This shell roofs the front half of a cargo drone's body against rain, 2,000 a year, and carries no flight load. With x from the centreline, y rearward from the body's middle and z = 0 on the side beams, it meets a nose tub whose rim runs from (±131, −86) through (±131, −147), (±101, −149), (±80, −192) and (±80, −300) to (±74, −378), with screws rising through it at (±79, −162) and (±60, −290); the beams have M4 threads at x = ±147, y = −88, −28 and 40, the middle one shared with a side cover. A battery guide begins at y = 58, with cable channels at x = ±68 that are 34 mm wide and reach 10 mm above the beams; a hood rests on top along a line through (y, z) = (−42, 103), (−156, 24), (−300, 24) and (−380, 6), with screws at (±73.5, −246), and the electronics must be within reach once it is off.

One PC-ABS moulding covers the whole area, with walls of 2.7 mm at the rim, up to 3.8 mm at the top of the sloping sides and 2.4 mm under the hood, thick enough to stay in shape over more than 430 mm. The sides lean inward all the way up, so it lifts off the tool without slides for its outline.

The top is cut to the hood's line, which gives the hood a ledge to lie on. At the two shoulders the tub's rim limits that ledge: at y = −156 the shell ends at x = ±96.5, and the hood, drawn with its rim at ±102, leaves a slit up to 2.6 mm wide inside its wall. The hood's designer is asked to bring the rim in to ±96 there before either part is made, so that its whole wall lies on the ledge. Inside that ledge an opening runs from y = −72 to −335, so taking off the hood bares the electronics and the shell can stay on. Rain that creeps under the hood's rim would run over a plain ledge and in, so a lip 5 mm high and about 2 mm thick stands all round the opening.

On each side a 3 mm tab reaches out over the beam and takes all three M4 screws; the side cover rests on the same tab. Four posts, 7 mm across at the foot, stand over the tub's screw places and take tapping screws from below, which keeps those heads out of sight. Two short bosses hang under the ledge for the hood's screws. Alone they would graze the side walls, and leave a gap of 0.1 mm or less at their lower ends that no tool can form, so a web 6.6 mm wide joins each boss to its wall. The plastic is up to 4.8 mm thick there, and may show a faint sink mark outside. Two arches in the rear wall let the battery cables through.

The part in CadQuery (millimetres):

```python
"""Upper shell. The black back of the body, with a hatch under the hood. Here z = 190 on the side beams, where the brief has z = 0."""

import math
import cadquery as cq

WALL, DRAFT = 2.4, 1  # of the mouldings
CLEAR = {3: 3.4, 4: 4.5, 5: 5.5, 6: 6.6, 8: 9}
PILOT = 2.8
FRAME_Z = 150
BEAM_X = 163
BEAM_H = 80
BEAM_TOP = FRAME_Z + BEAM_H / 2
FLANGE_X = 147  # screw row in the beam's flanges
SHELL_SCREW_Y = (-88, 40)
SIDE_SCREW_Y = -28
SHELL_PLAN = [(131, 57), (131, 14), (131, -147), (101, -149), (80, -192), (80, -300), (74, -378)]
SHELL_WAIST = [(130, 56), (130, 14), (126, -144), (100, -148), (79, -191), (79, -300), (73, -377)]
SHELL_CROWN = [(104, 54), (61, 12), (56, -60), (50, -130), (46, -185), (46, -300), (44, -370)]
SHELL_WAIST_Z, SHELL_TOP = 222, 293
LEDGE = [(-42, SHELL_TOP), (-156, 214), (-300, 214), (-380, 196)]  # y and z of the face on which the hood lies
HOOD_SCREW = (73.5, -246)
HATCH = [(30, -72), (60, -165), (44, -200), (44, -335)]
LIP, LIP_H = [(32.3, -68.8), (61.2, -165), (45.1, -200.2), (44.9, -335.9)], 5  # outline at BEAM_TOP; it narrows upward, and stands about 2 mm outside the hatch where it leaves the ledge
TUB_WELLS = [(s * x, y) for s in (-1, 1) for x, y in ((79, -162), (60, -290))]
SIDE_Z = 193
PACK_X = 68


def tan(angle):
    return math.tan(math.radians(angle))


def both_sides(half):
    return [*half, *((-x, y) for x, y in reversed(half))]


def rectangle(x0, x1, y0, y1):
    return [(x0, y0), (x1, y0), (x1, y1), (x0, y1)]


def inset(points, by):
    """The polygon with each side moved inward."""
    ps = [cq.Vector(x, y, 0) for x, y in points]
    turn = math.copysign(1, sum(a.cross(b).z for a, b in zip(ps, ps[1:] + ps[:1])))
    normals = [cq.Vector(0, 0, turn).cross((b - a).normalized()) for a, b in zip(ps, ps[1:] + ps[:1])]
    moved = [p + (m + n) * (by / (1 + m.dot(n))) for p, m, n in zip(ps, normals[-1:] + normals, normals)]
    return [(p.x, p.y) for p in moved]


def outline(points, z, radius=0):
    """A polygon at height z, its corners rounded by one radius."""
    ps = [cq.Vector(x, y, z) for x, y in points]
    if not radius:
        return cq.Wire.makePolygon(ps, close=True)
    corners, edges = [], []
    for before, p, after in zip(ps[-1:] + ps, ps, ps[1:] + ps[:1]):
        a, b = (before - p).normalized(), (after - p).normalized()
        half = a.getAngle(b) / 2
        reach = radius / math.tan(half)
        middle = p + (a + b).normalized() * (radius / math.sin(half) - radius)
        corners.append((p + a * reach, middle, p + b * reach))
    for (start, middle, end), following in zip(corners, corners[1:] + corners[:1]):
        edges.append(cq.Edge.makeThreePointArc(start, middle, end))
        edges.append(cq.Edge.makeLine(end, following[0]))
    return cq.Wire.assembleEdges(edges)


def is_flat(side):
    centre, normal = side.Center(), side.normalAt()
    return all(abs((v.Center() - centre).dot(normal)) < 1e-5 for v in side.Vertices())


def stack(levels, radius=0):
    """A ruled loft through outlines, each given as (height, points); its flat sides are true planes."""
    loft = cq.Solid.makeLoft([outline(points, z, radius) for z, points in levels], True)
    sides = [cq.Face.makeFromWires(side.outerWire()) if is_flat(side) else side for side in loft.Faces()]
    return cq.Workplane(obj=cq.Solid.makeSolid(cq.Shell.makeShell(sides)))


def tapered(points, z0, z1, radius=0, draft=DRAFT):
    """An extrusion from z0 that narrows toward z1."""
    return stack([(z0, points), (z1, inset(points, abs(z1 - z0) * tan(draft)))], radius)


def room(levels, wall=WALL):
    """The hollow of a cup whose outside is stack(levels), open at the first level."""
    drops = [0, *[0.4 * wall] * (len(levels) - 2), wall]
    return stack([(z - drop, inset(points, wall)) for (z, points), drop in zip(levels, drops)])


def pin(d, z0, z1, at=(0, 0), draft=0):
    """A round from z0, where it is d across, to z1."""
    profile = [(0, z0), (d / 2, z0), (d / 2 - abs(z1 - z0) * tan(draft), z1), (0, z1)]
    return cq.Workplane("XZ", origin=(*at, 0)).polyline(profile).close().revolve(360, (0, 0, 0), (0, 1, 0))


def over_ledge(drop=0.0):
    """All that lies above the face on which the hood rests, lowered by drop."""
    (y0, z0), (y1, z1), (y2, z2), (y3, z3) = LEDGE
    slope = (z0 - z1) / (y0 - y1)
    profile = [
        (y0 + 30, z0 + 30 * slope - 1.22 * drop),
        (y1 + 0.3 * drop, z1 - drop),
        (y2, z2 - drop),
        (y3 - 40, z3 + 40 * (z3 - z2) / (y2 - y3) - drop),
        (y3 - 40, 400),
        (y0 + 30, 400),
    ]
    return cq.Workplane("YZ").polyline(profile).close().extrude(200, both=True)


SHELL_LEVELS = [(BEAM_TOP, both_sides(SHELL_PLAN)), (SHELL_WAIST_Z, both_sides(SHELL_WAIST)), (SHELL_TOP, both_sides(SHELL_CROWN))]
SHELL_SCREWS = [(s * FLANGE_X, y) for s in (-1, 1) for y in SHELL_SCREW_Y]

shell = stack(SHELL_LEVELS).cut(over_ledge(-LIP_H))
shell = shell.cut(over_ledge().cut(tapered(both_sides(LIP), BEAM_TOP, SHELL_TOP, 10)))  # leaves the lip round the hatch

for s in (-1, 1):
    flange = rectangle(s * (SHELL_PLAN[0][0] - 1.5), s * (BEAM_X - 2), SHELL_SCREW_Y[0] - 12, SHELL_SCREW_Y[1] + 12)
    shell = shell.union(cq.Workplane("XY", origin=(0, 0, BEAM_TOP)).polyline(flange).close().extrude(SIDE_Z - BEAM_TOP))

shell = shell.cut(room(SHELL_LEVELS, WALL + 0.3).cut(over_ledge(WALL)))

for at in TUB_WELLS:
    shell = shell.union(pin(7, BEAM_TOP, LEDGE[1][1] - 1.2, at, -0.6))
    shell = shell.cut(pin(PILOT + 0.1, BEAM_TOP, LEDGE[1][1] - WALL, at, 0.55))

for s in (-1, 1):
    at = (s * HOOD_SCREW[0], HOOD_SCREW[1])
    shell = shell.union(pin(7, LEDGE[1][1] - 1, LEDGE[1][1] - 12, at, DRAFT))
    web = rectangle(*sorted((at[0], at[0] + s * 4.5)), at[1] - 3.3, at[1] + 3.3)
    shell = shell.union(tapered(web, LEDGE[1][1] - 1, LEDGE[1][1] - 12))  # web to the side wall
    shell = shell.cut(pin(PILOT + 0.1, LEDGE[1][1], LEDGE[1][1] - 12, at, 0.6))
    notch = [(s * PACK_X - 18, BEAM_TOP), (s * PACK_X + 18, BEAM_TOP), (s * PACK_X + 17, BEAM_TOP + 12), (s * PACK_X - 17, BEAM_TOP + 12)]
    shell = shell.cut(cq.Workplane("XZ", origin=(0, SHELL_PLAN[0][1], 0)).polyline(notch).close().extrude(5, both=True))

shell = shell.cut(tapered(both_sides(HATCH), SHELL_TOP, BEAM_TOP + 5, 8))
shell = shell.cut(
    cq.Workplane("XY", origin=(0, 0, BEAM_TOP))
    .pushPoints(SHELL_SCREWS + [(s * FLANGE_X, SIDE_SCREW_Y) for s in (-1, 1)])
    .circle(CLEAR[4] / 2)
    .extrude(SIDE_Z - BEAM_TOP)
)

result = shell
```
